When a guide block is taken off its rail, nothing supports the two upper rows of 4 mm balls. This part keeps them in. Positions are (sideways from the centre, above the bed), in mm.

- Ball centres: (±9, 19.4). The outer edges of their grooves in the block lie at (±10.65, 18.05).
- The opening left for a ball must be under 3.9, yet running balls mustn't be touched.
- Rail top at 18, not to be touched.
- Above, the block has a recess 13 wide with its roof at 22; below 20.7 it widens.
- The block's body is 59 long. The plastic caps at its ends can be recessed up to 2.6 to support the part.
- Load: a few grams of balls, and knocks in handling.
- Greased; 100,000 a year.

The part is one constant section with hardly any load, so bent strip is enough: DC01, 0.91 mm thick, notched, bent and parted off in a progressive die.

A flat middle lies 0.15 mm under the roof. A flange on each side bends down by 70 degrees and passes 0.15 mm from the balls. Its tip leaves an opening of 3.67 mm to the groove's edge, less than a ball, and ends about 0.25 mm above the rail.

The inside bend radius is 0.9 mm, about the strip's thickness, which mild steel takes without cracking.

The strip itself is 58.6 mm long, so it doesn't jam between the caps. A flat tab at each end, 5 mm wide with rounded corners, brings the length to 63.6 mm and enters the cap by 2.3 mm. The caps alone place the strip, which therefore needs no holes or screws in the block's body.

The model, in FreeCAD:

```python
"""Upper retainer."""

import math

import FreeCAD as App
import Part
from FreeCAD import Vector

BALL_D = 4
UPPER_ROW = Vector(0, 9, 19.4)
ROOF_Z = 22
SHEET_T, BEND_R, BALL_GAP = 0.91, 0.9, 0.15
BODY_GAP = 0.15  # the caps alone place the strips
RETAINER_L, TABS_L, TAB_W, TAB_R = 58.6, 63.6, 5, 0.5
UPPER_BEND = 70
UPPER_REACH = 0.1


def polar(length, angle):
    return Vector(0, math.cos(math.radians(angle)), math.sin(math.radians(angle))) * length


def left(point):
    return Vector(point.x, -point.y, point.z)


UPPER_TAB = Vector(0, 0, ROOF_Z - BODY_GAP - SHEET_T / 2)
FLANGE_OFFSET = BALL_D / 2 + BALL_GAP + SHEET_T / 2
UPPER_TIP = UPPER_ROW - polar(FLANGE_OFFSET, 90 - UPPER_BEND) + polar(UPPER_REACH, -UPPER_BEND)
UPPER_KNEE = UPPER_TIP + polar(
    (UPPER_TIP.z - UPPER_TAB.z) / math.sin(math.radians(UPPER_BEND)), -UPPER_BEND
)

# from the middle of the sheet to its outer face, at the tip and at the knee
tip_offset = polar(SHEET_T / 2, 90 - UPPER_BEND)
knee_offset = Vector(0, math.tan(math.radians(UPPER_BEND / 2)), 1) * (SHEET_T / 2)
outer_tip, inner_tip = UPPER_TIP + tip_offset, UPPER_TIP - tip_offset
outer_knee, inner_knee = UPPER_KNEE + knee_offset, UPPER_KNEE - knee_offset

outline = [
    outer_tip, outer_knee, left(outer_knee), left(outer_tip),
    left(inner_tip), left(inner_knee), inner_knee, inner_tip,
]
profile = Part.Face(Part.makePolygon(outline + outline[:1]))
profile.translate(Vector(-RETAINER_L / 2, 0, 0))
strip = profile.extrude(Vector(RETAINER_L, 0, 0))

# bends
for knee, radius in ((inner_knee, BEND_R), (outer_knee, BEND_R + SHEET_T)):
    bend_edges = [
        e for e in strip.Edges
        if abs(e.CenterOfMass.x) < 1e-4 and abs(e.CenterOfMass.z - knee.z) < 1e-4
    ]
    strip = strip.makeFillet(radius, bend_edges)

# tabs
tabs = Part.makeBox(
    TABS_L, TAB_W, SHEET_T,
    Vector(-TABS_L / 2, -TAB_W / 2, UPPER_TAB.z - SHEET_T / 2),
)
tabs = tabs.makeFillet(TAB_R, [e for e in tabs.Edges if abs(e.Length - SHEET_T) < 1e-4])

result = strip.fuse(tabs).removeSplitter()
Part.show(result)
```
